The cables of a large robot end at a box behind its pedestal. This part is the back and both sides of that box. A second sheet part, 2 mm thick, closes top, front and floor and is joined to it all round. Datum: pad face x = 0 with the box toward -x, y from the middle, z from the floor.

- Second part: 600 wide. Inner faces at z = 32, z = 528 and x = -173, with inside bends of 2 mm.
- Pedestal: M10 threads at y = ±240, z = 110 and 370; an M8 earth thread at y = 120, z = 150; a cable duct centred at z = 350, whose grommet needs a Ø120 hole.
- On the +y side, at x = -89: three connectors at z = 170, 280 and 390, each with a 112 × 35 cutout and M4 screws at ±65, ±16. A service inlet at z = 470 needs a Ø26 hole and M4 screws at ±22.
- IP54, indoors, plugs pulled by hand.
- 20 a year.

Twenty a year rules out a drawing tool, so this is one strip of sheet, laser cut with all its openings and folded twice into a U. Every hole is cut in the flat.

DC01 of 2 mm folds and welds well and matches the second part, so the corner seams join equal thicknesses. The U is 600 wide, 173 deep and 496 high, which fits exactly inside the other sheet. The front corners of both sides are rounded by 2 mm to follow its bends, so that the seam has no gap to fill. A continuous weld then seals the corners.

The back has four Ø11 holes for the pedestal's screws, a Ø9 hole for the earth screw and the Ø120 cable entry. Sheet this thin holds less than three turns of an M4 thread. The fourteen connector screws therefore get Ø5.5 holes for press nuts, and a plug can be changed from outside without holding a nut.

The part in OpenSCAD (millimetres):

```openscad
// Connector box.

$fn = 96;
eps = 0.01;

M8_CLEARANCE = 9;
M10_CLEARANCE = 11;
M4_PRESS_NUT = 5.5;  // for sheet: hole

DUCT_Z = 350;
BOX_DEPTH = 175;
BOX_W = 600;
BOX_LOW = 30;
BOX_TOP = 530;
SHEET = 2;
BEND_R = 2;
BOX_BOLTS = corners(240, 130, [0, 240]);
EARTH_BOLT = [[120, 150]];
ENTRY_HOLE = 120;
PLUG_X = -89;
PLUG_Z = [170, 280, 390];
PLUG_CUTOUT = [112, 35];
PLUG_CUTOUT_R = 2;
PLUG_HOLES = [65, 16];
// the service inlet: height, hole, and its screws' distance from the middle
SERVICE_Z = 470;
SERVICE_HOLE = 26;
SERVICE_HOLES = 22;
PLUG_BOLTS = [
    for (z = PLUG_Z) each corners(PLUG_HOLES[0], PLUG_HOLES[1], [PLUG_X, z]),
    for (i = [-1, 1]) [PLUG_X + i * SERVICE_HOLES, SERVICE_Z]
];

function corners(a, b, centre = [0, 0]) =
    [for (i = [-1, 1], j = [-1, 1]) centre + [i * a, j * b]];

// The section of the folded sheet, closed beyond the free ends of its sides.
module strip() {
    r = BEND_R + SHEET;
    difference() {
        offset(r = r) bend_centres(r);
        offset(r = BEND_R) bend_centres(r);
    }
}

module bend_centres(r) {
    translate([-2 * BOX_DEPTH, -BOX_W / 2 + r])
        square([2 * BOX_DEPTH - r, BOX_W - 2 * r]);
}

// The box seen from the side, with the corners of the free ends rounded.
module side() {
    low = BOX_LOW + SHEET;
    top = BOX_TOP - SHEET;
    hull() {
        for (z = [low + BEND_R, top - BEND_R])
            translate([SHEET - BOX_DEPTH + BEND_R, z]) circle(BEND_R);
        translate([-BEND_R, low]) square([BEND_R + 1, top - low]);
    }
}

// Plain round holes through the back, at places (y, z).
module back_holes(spots, d) {
    for (p = spots)
        translate([-SHEET - eps, p[0], p[1]])
            rotate([0, 90, 0])
                cylinder(d = d, h = SHEET + 2 * eps);
}

// Cuts a drawing in (x, z) through the +Y side.
module side_cut() {
    translate([0, BOX_W / 2 + eps, 0])
        rotate([90, 0, 0])
            linear_extrude(SHEET + 2 * eps) children();
}

difference() {
    intersection() {
        translate([0, 0, BOX_LOW]) linear_extrude(BOX_TOP - BOX_LOW) strip();
        translate([0, BOX_W / 2 + 1, 0])
            rotate([90, 0, 0])
                linear_extrude(BOX_W + 2) side();
    }

    back_holes(BOX_BOLTS, M10_CLEARANCE);
    back_holes(EARTH_BOLT, M8_CLEARANCE);
    back_holes([[0, DUCT_Z]], ENTRY_HOLE, $fn = 192);

    side_cut() {
        for (z = PLUG_Z)
            translate([PLUG_X, z])
                offset(r = PLUG_CUTOUT_R) offset(delta = -PLUG_CUTOUT_R)
                    square(PLUG_CUTOUT, center = true);
        translate([PLUG_X, SERVICE_Z]) circle(d = SERVICE_HOLE);
        for (p = PLUG_BOLTS)
            translate(p) circle(d = M4_PRESS_NUT);
    }
}
```
